A long flat cover, 163 × 1,636 mm, closes the chain case along one side of a tracked carrier; this part seals it against mud and rain. Measure from the cover's centre, x outward and y forward, in mm. The cover rests over a rail from x 33.5 to its outer edge, over a ledge from its inner edge to x -69.5, and over cross members 50 wide at y ±265 and ±795. Thin bulkheads, 1.2 thick, rise to the same level at y ±650 and part the oily case from the cooling air.

Rivet-nut heads 13 across and 1.5 high hold the cover off the frame: at x 58.5, y 0, ±200, ±400, ±600, ±780; at x -54.5, y ±265, ±795; and at x -82, y ±85, ±445, ±615. Forty a year.

The rivet-nut heads fix the gap at 1.5 mm. Closed-cell EPDM sponge 2.2 mm thick is squeezed by 32% there, enough to seal a painted, welded frame that is never quite flat, and the screws can't crush it. Chain oil slowly swells EPDM, so the gasket has to be looked at whenever the cover is off.

I cut it in one piece from sheet to the cover's outline, with three windows of 103 × 480 mm over the bays. What remains lies on rail, ledge and cross members.

The bulkheads are only 1.2 mm thick, so a band 16 mm wide crosses the end windows over each. It leaves about 7 mm of sponge on either side, and the edge still meets it if a bulkhead is welded in slightly off its place.

Holes of 14 mm clear the rivet-nut heads. Along the inner edge the nuts lie almost on the gasket's border, so those holes become half-round notches, with 5.5 mm of sponge left inside them.

The model, in build123d:

```python
"""Case gasket."""

from build123d import *

TUBE = 50
LIGHT_TUBE = 25
HULL_X = 378
HULL_Y = 820
RAIL_X, INNER_X = HULL_X - TUBE / 2, HULL_X - TUBE
END_Y = HULL_Y - TUBE / 2
CROSS_Y = 265
BAY = END_Y - CROSS_Y - TUBE
CASE_END = 650
LEDGE_X = 212.5
RIVET_NUT_D = {6: 9, 8: 11}
RIVET_NUT_RIM = 2
DECK_X = LEDGE_X - 0.5
GASKET_T = 2.2
COVER_X = (DECK_X + 1, HULL_X - 2)
CROSSES_Y = (-END_Y, -CROSS_Y, CROSS_Y, END_Y)
BAYS_Y = (-(END_Y + CROSS_Y) / 2, 0, (END_Y + CROSS_Y) / 2)
RAIL_SCREWS_Y = (-780, *range(-600, 601, 200), 780)
COVER_SCREW_X = 240
LEDGE_SCREW_Y = 85
LEDGE_SCREWS = [(s * LEDGE_X, y + k * LEDGE_SCREW_Y) for s in (1, -1) for y in BAYS_Y for k in (1, -1)]  # each holds the edges of deck and cover
COVER_SCREWS = [(RAIL_X, y) for y in RAIL_SCREWS_Y] + [(COVER_SCREW_X, y) for y in CROSSES_Y]
COVER_W, COVER_MID = COVER_X[1] - COVER_X[0], sum(COVER_X) / 2
COVER_HOLES = [(x - COVER_MID, y) for x, y in COVER_SCREWS + LEDGE_SCREWS if x > 0]

inner = LEDGE_X + LIGHT_TUBE / 2
with BuildPart() as gasket:
    with BuildSketch():
        RectangleRounded(COVER_W, 2 * HULL_Y - 4, 4)
        with Locations(*[((inner + INNER_X) / 2 - COVER_MID, y) for y in BAYS_Y]):
            RectangleRounded(INNER_X - inner, BAY, 6, mode=Mode.SUBTRACT)
        with GridLocations(0, 2 * CASE_END, 1, 2):
            Rectangle(COVER_W, 16)  # over the case's ends
        with Locations(*COVER_HOLES):
            Circle(RIVET_NUT_D[6] / 2 + RIVET_NUT_RIM + 0.5, mode=Mode.SUBTRACT)
    extrude(amount=GASKET_T)

result = gasket.part
```
